Four hubs in a row carry the magnets of a generator's rotor and close their field on the inside.
- Shaft: 40 g6, with one 12 mm wide key for all four hubs, standing 3 mm out of the shaft.
- The four together are 124 mm long.
- Each carries twelve magnets with flat bases, 19.4 mm wide and 30.5 mm long, evenly spaced, with their bases 39.55 mm from the axis.
- From hub to hub the magnets must stand 2.5° further round, for smooth starting. Fitters must not confuse the order.
- The end hubs take two balance slugs each, 8.1 mm over the knurl and 17 mm long, at radius 30.5, about 30° either side of the point opposite the key.
- 36 N m each; 1,000 rpm; 110 °C.
- 6,000 a year.

Four angular steps could mean four parts. I make it one, because 6,000 of a kind pay for a powder die. The hub is pressed from soft magnetic iron powder, sintered, faced to 31 mm and bored to 40 H7.

It has two keyways, 1.25° and 183.75° from the middle of a magnet seat. Used from either side, they put the magnets at −3.75°, −1.25°, 1.25° and 3.75° to the key, which are the steps of 2.5°. One to four pressed dimples beside the keyways number the ways of fitting, so the fitter only counts what shows over the key.

Twelve flats, 79 mm across, seat the magnets with 0.05 mm for glue. Ribs about 1 mm high between them place the magnets and take their torque. Six 8 mm holes lie under the middles of poles, where the field parts and the iron is least missed; they also take the slugs.

CAD program (CadQuery, mm):

```python
"""Rotor hub. Its two keyways, and turning it over, give the four steps of the skew."""

import cadquery as cq

LEAD_IN = 0.5
SLOTS = 36
SLOT_PITCH = 360 / SLOTS
STACK_L = 124
POLES, ROWS = 12, 4
HUB_L = STACK_L / ROWS
SKEW_STEP = SLOT_PITCH / ROWS
HUB_KEYWAYS = (SKEW_STEP / 2, 180 + 3 * SKEW_STEP / 2)  # from the middle of a magnet seat
HUB_D, HUB_FLATS, HUB_BORE_D = 83.5, 79, 40  # over the ribs, over the magnet seats, H7
MARK_D, MARK_DEPTH, MARK_R, MARK_PITCH = 2.5, 0.5, 31, 4  # dimples that number the four ways of fitting a hub
HUB_HOLES, HUB_HOLE_D, HUB_HOLE_R = 6, 8, 30.5  # under the middles of poles, where the flux parts
HUB_CORNER_R = 0.3
MAGNET_W = 19.4
MAGNET_H = 7.3
MAGNET_PLAY = 0.1
HUB_KEY_W = 12
HUB_KEY_IN_HUB = 3.3
KEY_PLAY = 0.15


def hub_outline():
    """Twelve flat magnet seats, between ribs that place the magnets and take their torque."""
    seats = (
        cq.Workplane("XY")
        .polarArray(HUB_FLATS / 2, 0, 360, POLES)
        .box(MAGNET_H, MAGNET_W + 2 * MAGNET_PLAY, 2 * HUB_L, centered=(False, True, True))
    )
    return cq.Workplane("XY").cylinder(HUB_L, HUB_D / 2).cut(seats).edges("|Z").fillet(HUB_CORNER_R)


def hub_openings(hub):
    """The bore with its two DIN 6885 keyways, and the lightening holes."""
    hub = (
        hub.faces(">Z").workplane(origin=(0, 0, 0))
        .hole(HUB_BORE_D)
        .edges(cq.selectors.RadiusNthSelector(1)).chamfer(LEAD_IN)  # the bore's chamfers
        .faces(">Z").workplane(origin=(0, 0, 0))
        .polarArray(HUB_HOLE_R, 180 / HUB_HOLES, 360, HUB_HOLES)
        .hole(HUB_HOLE_D)
    )
    keyway = (
        cq.Workplane("XY")
        .box(HUB_BORE_D / 2 + HUB_KEY_IN_HUB, HUB_KEY_W + KEY_PLAY, 2 * HUB_L, centered=(False, True, True))
        .edges("|Z").fillet(HUB_CORNER_R)
    )
    for angle in HUB_KEYWAYS:
        hub = hub.cut(keyway.rotate((0, 0, 0), (0, 0, 1), angle))
    return hub


def row_skew(row):
    return (row - (ROWS - 1) / 2) * SKEW_STEP


def row_keyway(row):
    return HUB_KEYWAYS[row in (0, ROWS - 1)]


def hub_marks():
    """The first hub goes on with one dimple showing over the key, the second with two, and so on."""
    dimple = cq.Solid.makeCone(
        MARK_D / 2 - MARK_DEPTH, MARK_D / 2 + MARK_DEPTH, 2 * MARK_DEPTH, pnt=cq.Vector(0, 0, -MARK_DEPTH)
    )
    marks = cq.Workplane("XY")
    for row in range(ROWS):
        dimples = (
            cq.Workplane("XY", origin=(MARK_R, 0, HUB_L / 2))
            .rarray(1, MARK_PITCH, 1, ROWS - row)
            .eachpoint(lambda loc: dimple.moved(loc), True)
        )
        if row_skew(row) < 0:
            dimples = dimples.rotate((0, 0, 0), (1, 0, 0), 180)
        marks = marks.add(dimples.rotate((0, 0, 0), (0, 0, 1), row_keyway(row)))
    return marks


result = hub_openings(hub_outline()).cut(hub_marks())
```
